A ball bearing has to be clamped on the end of a tiny leadscrew, and this part does the clamping. Take the outer face of the bearing's inner ring as zero and measure outward along the screw.

The inner ring is 1.7 mm across; the outer ring starts at 2.3 mm and stands still, so it must not be touched. The screw is plain, 0.84 mm across, up to 0.3 mm, then threaded M1 x 0.25 to its end at 2.3 mm. At least 0.5 mm of thread must stay free at the end for a locking bead. A fixed wall surrounds the screw from 0 to 0.5 mm with a 2.3 mm hole. The bench worker needs something to grip beyond that wall.

The screw pulls with up to 2.1 N and spins at up to 25,000 rpm, in air that may be damp. Quantity: 100,000 a year.

The clamp face may touch only the inner ring, so the nut has a nose of 1.6 mm, inside the ring's 1.7 mm. It widens over 0.2 mm to a round 2.0 mm body, which turns in the 2.3 mm hole with 0.15 mm all round. A round body also stays balanced at 25,000 rpm.

The screw's thread starts only at 0.3 mm. A recess 1.1 mm across and 0.55 mm deep clears that run-out, so the nut reaches the ring before its thread jams. Behind it, 1.05 mm of M1 x 0.25 gives four turns, ample for 2.1 N.

Overall length is 1.6 mm. That leaves 1.1 mm outside the wall, of which 0.9 mm is full 2.0 mm round to grip and the last 0.2 mm a cone, and 0.7 mm of screw for the bead. Free-cutting brass C360 turns cleanly from rod, with nose, bore and recess made from one end so that the clamp face is square to the bore, which guides the tap.

The part in FreeCAD (millimetres):

```python
"""Nut."""

import FreeCAD as App
import Part
from FreeCAD import Vector

THREAD_D = 1.0
NUT_D, NUT_L, NUT_CONE, NUT_NOSE_D, NUT_NOSE_L = 2.0, 1.6, 0.2, 1.6, 0.2
NUT_RECESS_D, NUT_RECESS_L = 1.1, 0.55  # clears the thread's run-out


def turned(profile):
    """A solid of revolution about z from (radius, z) corners."""
    points = [Vector(r, 0, z) for r, z in profile]
    face = Part.Face(Part.makePolygon(points + points[:1]))
    return face.revolve(Vector(0, 0, 0), Vector(0, 0, 1), 360)


# The nose, at z = 0, clamps the bearing's inner ring against a collar on the screw, behind the bearing
bore, recess, nose, outside = THREAD_D / 2, NUT_RECESS_D / 2, NUT_NOSE_D / 2, NUT_D / 2

result = turned([(recess, 0), (nose, 0), (outside, NUT_NOSE_L), (outside, NUT_L - NUT_CONE), (outside - NUT_CONE, NUT_L),
               (bore, NUT_L), (bore, NUT_RECESS_L), (recess, NUT_RECESS_L)])
Part.show(result)
```
